- Clamps two sliding sheet webs together from the inside, against a wing screw turned by hand from outside. Nobody should have to reach in to hold it.
- Datum: the screw's axis, and the inner web's inside face. The frame's fixed end is "ahead".
- Screw: M5 x 0.8, 16 mm long.
- Webs: 0.8 mm each, in contact.
- Inner web: slides 140 mm and has a long slot 5.5 mm high on the axis. The slot's front end must be stopped 9.5 mm ahead of the axis.
- Outer web: fixed, with a hole 3 mm long and 5.5 mm high, centred 8.5 mm ahead of the axis.
- Clamping force about 500 N; the joint must hold 23 N along the slide.
- It must not spin while the screw is slackened by several turns.
- Outdoors, greasy, near a fire.
- 40,000 a year.

A plain nut would spin, so this one carries its own key. It is a 13 mm square plate of 1.5 mm stainless 430, with a narrow nose folded down through both webs. The plate overlaps the slot by nearly 4 mm on each side, which spreads the clamping force.

The nose is 4.5 mm wide and reaches 4 mm below the plate. It needs 1.6 mm to pass the webs, and the rest is reserve: at 0.8 mm a turn it stays in the slot for five turns. Its front face lies 9.5 mm ahead of the screw, where it also stops the slide at full reach.

The plate alone would hold under two threads, so a drawn and tapped collar brings the length to 3 mm, nearly four turns.

A progressive die does it all, tapping included, and tumbling takes off the burrs.

The model, in CadQuery:

```python
"""Clamp nut. z = 0 bears on the inner side's web."""

import cadquery as cq

CORNER_R = 2
CLAMP_D = 5
NUT_T, NUT_W, NUT_COLLAR_H = 1.5, 13, 1.5  # plate nut with a tapped collar
NOSE_W, NOSE_L, NOSE_X = 4.5, 4, NUT_W / 2 + 2 * NUT_T  # the nut's nose passes both webs and stays keyed for five turns

plate = cq.Workplane("XY").rect(NUT_W, NUT_W).extrude(NUT_T).edges("|Z").fillet(CORNER_R)

nose = (
    cq.Workplane("XZ")
    .moveTo(0, 0)
    .lineTo(2 * NUT_T - NOSE_X, 0)
    .tangentArcPoint((-NUT_T, -NUT_T), relative=True)
    .lineTo(NUT_T - NOSE_X, -NOSE_L)
    .lineTo(-NOSE_X, -NOSE_L)
    .lineTo(-NOSE_X, -NUT_T)
    .tangentArcPoint((2 * NUT_T, 2 * NUT_T), relative=True)
    .lineTo(0, NUT_T)
    .close()
    .extrude(NOSE_W / 2, both=True)
)

collar = cq.Workplane("XY", origin=(0, 0, NUT_T)).circle((CLAMP_D + NUT_T) / 2).extrude(NUT_COLLAR_H)

result = (
    plate.union(nose)
    .union(collar)
    .faces(">Z")
    .workplane(origin=(0, 0, 0))
    .hole(CLAMP_D)
)
```
